The idler drum of a rubber track turns on a fixed axle that slides 10 mm in its frame to tension the belt. Measure outward from the inner frame plate's outer face. That plate has a fork 20.3 mm wide with lips 3.5 mm thick, and behind them a recess 28.6 mm wide and 2.5 mm deep; it must hold the axle endways both ways. The drum runs from 10 to 159 mm on two 6004 bearings, one flush at each end, with 0.5 mm of float. The outer plate, from 164 to 170 mm, has a slot 14.2 mm wide. A 28 mm cap goes on outside it with an M8 screw, a 4.5 mm ring inside it, and a jack screw pushes on the cap at 171.5 mm. The inner adjuster is an M6 set screw along the slide, at 2.5 mm. The belt pulls with up to 3.3 kN, outdoors. Plan for 800 a year.

A stepped shaft like this is turned, here from C45, then grooved, cross drilled, tapped and zinc plated.

The inner end is a 28 mm collar. Two grooves, 3.8 mm wide and 20 mm apart across their floors, ride on the fork's lips, so the collar slides along the fork but can't move endways by more than 0.3 mm. The collar is also the nut of the inner adjuster, with a hole right through it, threaded M6 for 23 mm.

The 20 mm shaft starts at a shoulder 10 mm out and ends at 159.5 mm, half a millimetre past the drum, so the bearings are never clamped. From there a 14 mm spigot runs to 169.5 mm. That is just short of the plate's outer face, so the cap clamps on the plate and not on the axle's end. An M8 thread 22 mm deep takes its screw.

The spigot's root is the weak place. Half the pull, 12 mm away at the jack screw, gives about 80 MPa there with the M8 hole counted, which C45 carries easily.

CAD program (CadQuery, mm):

```python
"""Idler axle. Its collar slides on the inner plate's fork, which holds it both ways along the axle, and is the nut of the inner adjuster."""

import math
import cadquery as cq

PITCH = {3: 0.5, 4: 0.7, 5: 0.8, 6: 1.0, 8: 1.25}
TAP_DRILL = {3: 2.5, 4: 3.3, 5: 4.2, 6: 5.0, 8: 6.8}
POINT = 118  # angle of the drills
DRUM_X, DRUM_L = 110, 149
BEARING_BORE = 20
FRAME_T = 6
INNER_X = 94
OUTER_X = 264
FRAME_GAP = OUTER_X - INNER_X - FRAME_T
SPIGOT_D = 14
SPIGOT_L = 5.5
COLLAR_D = 28
RING_SEAT_D = 25
END_THREAD = 22
END_FLOAT = 0.5
FORK_W, FORK_RECESS, FORK_PLAY = 20, 2.5, 0.15  # two grooves in the idler's collar ride on the lips of the inner plate's fork
SETTER_X = 102.5
SETTER_THREAD = 23


def drilled_depth(size, depth):
    return depth + 3 * PITCH[size]


def tapped_hole(size, depth):
    """A blind metric thread from z = 0 down, with the drill's run-out under it."""
    r, bottom = TAP_DRILL[size] / 2, -drilled_depth(size, depth)
    point = bottom - r / math.tan(math.radians(POINT / 2))
    return (
        cq.Workplane("XZ")
        .polyline([(0, 0), (size / 2, 0), (size / 2, -depth), (r, -depth), (r, bottom), (0, point)])
        .close()
        .revolve(360, (0, 0), (0, 1))
    )


AXLE_SHOULDER, AXLE_STEP, AXLE_END = DRUM_X - INNER_X - FRAME_T, DRUM_X + DRUM_L + END_FLOAT - INNER_X - FRAME_T, FRAME_GAP + SPIGOT_L
COLLAR_Z = FORK_PLAY - FRAME_T
SETTER_Z, FORK_GROOVE_W, FORK_LIP_Z = SETTER_X - INNER_X - FRAME_T, FRAME_T - FORK_RECESS + 2 * FORK_PLAY, (FORK_RECESS - FRAME_T) / 2

# collar, shaft and spigot
axle = (
    cq.Workplane("XY", origin=(0, 0, COLLAR_Z))
    .circle(COLLAR_D / 2)
    .extrude(AXLE_SHOULDER - COLLAR_Z)
    .faces("<Z").edges().chamfer(0.3)
    .faces(">Z").edges().chamfer((COLLAR_D - RING_SEAT_D) / 2)
    .faces(">Z").workplane()
    .circle(BEARING_BORE / 2)
    .extrude(AXLE_STEP - AXLE_SHOULDER)
    .faces(">Z").edges().chamfer(0.5)
    .faces(">Z").workplane()
    .circle(SPIGOT_D / 2)
    .extrude(AXLE_END - AXLE_STEP)
    .faces(">Z").edges().chamfer(0.5)
)

axle = axle.cut(tapped_hole(8, END_THREAD).translate((0, 0, AXLE_END)))

fork_grooves = (
    cq.Workplane("XY", origin=(0, 0, FORK_LIP_Z))
    .rarray(1, FORK_W + COLLAR_D, 1, 2)
    .box(COLLAR_D, COLLAR_D, FORK_GROOVE_W)
)
axle = axle.cut(fork_grooves)

# cross hole for the adjuster's screw
setter = cq.Workplane("YZ", origin=(COLLAR_D / 2, 0, SETTER_Z))
axle = (
    axle.copyWorkplane(setter).hole(TAP_DRILL[6])
    .copyWorkplane(setter).hole(6, SETTER_THREAD)
)

result = axle
```
